Two of these form the body of a 55 g racing drone: 4,000 a year. X is forward from mid-craft, Z up.

- Below: cross arms at X 39.7 and −24.7, tops at Z 13.8, 2.5 thick, with 1.4 mm notches in both edges, 4.6 apart.
- Through it: a 1 mm plate, underside Z 15.6, 4.4 wide above each arm, with a 2.6 × 1.4 slot, and 1 wide at X 24.5 and −6. It lifts 0.7 for assembly; screws then pull the wide parts down 0.15.
- Board sockets 4.25 wide, Z 25 to 28.4, at X 9.5 and −3, held without play.
- Camera: 1.5 mm stub at X 33.8, Z 26.8. A 1.5 mm sprung ball, 6.5 above, catches upright, 25° and 45° back; a 1.2 mm peg, 3.4 below, stops 4° beyond.
- Motor leads leave at X 3 to 10, Z 21.

A landing pushes up 36 N at one arm.

Everything here meets the wall in one plane, so a flat laser-cut sheet does the whole job. I use 6061-T6, 1.21 mm thick, which leaves room for paint in the 1.4 mm slots. The landing bends the 1.5 mm strip under each wide plate opening to 36 × 4.7 / 8 / 0.45 = 47 MPa, little for this alloy. Windows save mass, let the leads out and, at the nose, stop the peg.

Lugs 2 deep and up to 2 wide drop into the arms' notches. Tenons 1.2 wide rise 0.6 above the plate's underside into its slots. The sills beside the tenons lie 0.3 below the plate, those at the narrow tabs level with it, so only the tabs press the wall down.

Each socket window is 0.3 oversize, with four round nibs that bite 0.05 into the socket.

The 1.6 mm pivot hole and three 1.2 mm latch holes are drilled after cutting, because the balls seat on their rims and need them round.

CAD program (build123d, mm):

```python
"""Side wall. Pierced aluminium wall; its X and Y are the craft's X and Z."""

import math
from build123d import *

ROTOR_X = 32.2
ARM_Z, ARM_T, SWEEP = 11.3, 2.5, 7.5
ARM_X = (ROTOR_X + SWEEP, -ROTOR_X + SWEEP)
WALL_T = 1.21
WALL_Z = ARM_Z + ARM_T
ARCH_C, ARCH_R = (32, -95), 130
NOSE_C, NOSE_R = (21, 16), 23.5
TAIL_X, RAIL = -35.5, 1.6
LUG_X, LUG_W, LUG_H = 2.9, 2, 2
TENON_W, TENON_H = 1.2, 0.6  # a wall can't lean out: its lugs bear inward on the arms, its tenons outward on the plate's ears
LOWER_SILL, LOWER_HEAD, POST_X, POST_W = 18.6, 23.6, 13.7, 1.5
VENT_D, VENT_INSET, VENT_START, VENT_STEP, VENTS = 1.2, 1.9, 107.9, 1.1, 4  # angles about the arch's centre
TAIL_SLOT = (112.3, 7.4)
FORK_X, FORK_Z, FORK_L, FORK_W = 9.5, 18.2, 5.4, 1.2
SLOT_PLAY, SLOT_R = 0.3, 0.4
NIB_R, NIB_BITE = 0.5, 0.05  # four nibs in each window grip a motor socket, so the flight board sits fast and ties the walls
PLATE_T, LEAD_GAP = 1, 1.8
PLATE_Z = WALL_Z + LEAD_GAP
PLATE_LIFT = TENON_H + 0.1  # the ears pass over the tenons and drop onto them
END_BAR_W = 4.4
TAB_X = (24.5, -6)
TAB_W = 1
EAR_RELIEF = 0.3  # the ears' sills lie so much lower than the tabs': the stiff ears stay clear of them, and only catch a wall in a crash
PIVOT = (33.8, 26.8)
TILT_STOPS = (0, 25, 45)
PIVOT_HOLE = 1.6
PIVOT_BOSS = 2
DETENT_R = 6.5
DETENT_HOLE = 1.2
FLIGHT_TOP = 25
SOCKET_X = (9.5, -3)
SOCKET_W = 4.25
SOCKET_H = 3.4
SIDES = (1, -1)


def polar(centre, radius, angle):
    return centre[0] + radius * math.cos(math.radians(angle)), centre[1] + radius * math.sin(math.radians(angle))


def box_corners(x0, x1, y0, y1):
    return [(x0, y0), (x1, y0), (x1, y1), (x0, y1)]


def arch(inset=0.0):
    """What lies under the wall's nose and back, drawn in by inset."""
    with BuildSketch(mode=Mode.PRIVATE) as under:
        with Locations(NOSE_C):
            Circle(NOSE_R - inset)
        Polygon(*box_corners(TAIL_X + inset, NOSE_C[0], 0, NOSE_C[1] + NOSE_R), align=None)
        with Locations(ARCH_C):
            Circle(ARCH_R - inset, mode=Mode.INTERSECT)
    return under.sketch


def window(corners, inset=RAIL, keep=(), radius=0.5):
    """A window in the wall: a polygon, trimmed by the arch and by what must stay."""
    with BuildSketch(mode=Mode.PRIVATE) as opening:
        Polygon(*corners, align=None)
        add(arch(inset), mode=Mode.INTERSECT)
        for solid in keep:
            add(solid, mode=Mode.SUBTRACT)
        fillet(opening.vertices(), radius)
    return opening.sketch


def tilt_holes():
    return {PIVOT_HOLE: [PIVOT], DETENT_HOLE: [polar(PIVOT, DETENT_R, 90 + stop) for stop in TILT_STOPS]}


socket_w, socket_h = SOCKET_W + SLOT_PLAY, SOCKET_H + SLOT_PLAY
socket_z = FLIGHT_TOP + SOCKET_H / 2
boss = Pos(*PIVOT) * Rot(0, 0, -45) * Circle(PIVOT_BOSS)
tower = Pos(SOCKET_X[0], socket_z - 1) * Rectangle(socket_w + 2.2, socket_h + 4.2)
post_front, post_rear = POST_X + POST_W / 2, POST_X - POST_W / 2
slot_h, on_sill = PLATE_T + PLATE_LIFT + 0.1, (Align.CENTER, Align.MIN)
with BuildSketch(mode=Mode.PRIVATE) as ear_slot:
    Rectangle(END_BAR_W + SLOT_PLAY, EAR_RELIEF + slot_h, align=on_sill)
    Rectangle(TENON_W, EAR_RELIEF + TENON_H, align=on_sill, mode=Mode.SUBTRACT)
    fillet(ear_slot.vertices().filter_by_position(Axis.Y, TENON_H, EAR_RELIEF + slot_h), SLOT_R)
windows = [
    window([(30.3, 19), (45, 19), (45, 25.2), (33.9, 25.2)], keep=[boss], radius=0.4),
    window([(post_front, LOWER_SILL), (28.4, LOWER_SILL), (30.9, LOWER_HEAD), (post_front, LOWER_HEAD)]),
    window(box_corners(-13.3, post_rear, LOWER_SILL, LOWER_HEAD), inset=3.8),
    window([(0.4, FLIGHT_TOP), (31, FLIGHT_TOP), (30.6, 26.6), (22.8, 35), (0.4, 35)], keep=[tower], radius=0.4),
    window([(33, 27), (45, 27), (36.4, 34), (35.4, 30.7), (32.6, 30.9), (30.2, 29.2), (32, 27.4)], keep=[boss], radius=0.3),
    window([(-21, LOWER_SILL), (-15.2, LOWER_SILL), (-15.2, 23), (-21, 23)], inset=3.8, radius=0.3)]
with BuildPart() as wall:
    with BuildSketch() as outline:
        Polygon(*box_corners(TAIL_X, 50, WALL_Z, 50), align=None)
        with Locations(*[(x + side * (LUG_X + LUG_W / 2), WALL_Z) for x in ARM_X for side in SIDES]):
            Rectangle(LUG_W, 2 * LUG_H)
        with Locations((ARM_X[0] + LUG_X + LUG_W, WALL_Z)):
            Rectangle(LUG_W, 2 * LUG_H)
        add(arch(), mode=Mode.INTERSECT)
        fillet(outline.vertices().group_by(Axis.Y)[0], 0.4)
        fillet(outline.vertices().group_by(Axis.X)[0], 1)
        fillet(outline.vertices().sort_by(Axis.Y)[-1], 2)
        add(windows, mode=Mode.SUBTRACT)
        with Locations((FORK_X, FORK_Z)):  # forked notch under the front motor plug
            for lean in (50, 130):
                SlotOverall(FORK_L, FORK_W, rotation=lean, mode=Mode.SUBTRACT)
        with Locations(*[(x, socket_z) for x in SOCKET_X]):
            Rectangle(socket_w, socket_h, mode=Mode.SUBTRACT)
            with Locations(*[(side * (SOCKET_W / 2 + NIB_R - NIB_BITE), 0) for side in SIDES],
                           *[(0, side * (SOCKET_H / 2 + NIB_R - NIB_BITE)) for side in SIDES]):
                Circle(NIB_R)
        with Locations(*[(x, PLATE_Z - EAR_RELIEF) for x in ARM_X]):
            add(ear_slot.sketch, mode=Mode.SUBTRACT)
        with Locations(*[(x, PLATE_Z) for x in TAB_X]):
            Rectangle(TAB_W + 0.5, slot_h, align=on_sill, mode=Mode.SUBTRACT)  # tall enough for the plate's lift
        with Locations((32.7, 17.2)):
            SlotOverall(7, VENT_D, mode=Mode.SUBTRACT)
        for d, places in tilt_holes().items():
            with Locations(*places):
                Circle(d / 2, mode=Mode.SUBTRACT)
        with Locations(*[polar(ARCH_C, ARCH_R - VENT_INSET, VENT_START + k * VENT_STEP) for k in range(VENTS)]):
            Circle(VENT_D / 2, mode=Mode.SUBTRACT)
        with BuildLine(mode=Mode.PRIVATE) as spine:
            CenterArc(ARCH_C, ARCH_R - VENT_INSET, *TAIL_SLOT)
        SlotArc(spine.edge(), VENT_D, mode=Mode.SUBTRACT)
    extrude(amount=WALL_T)

result = wall.part
```
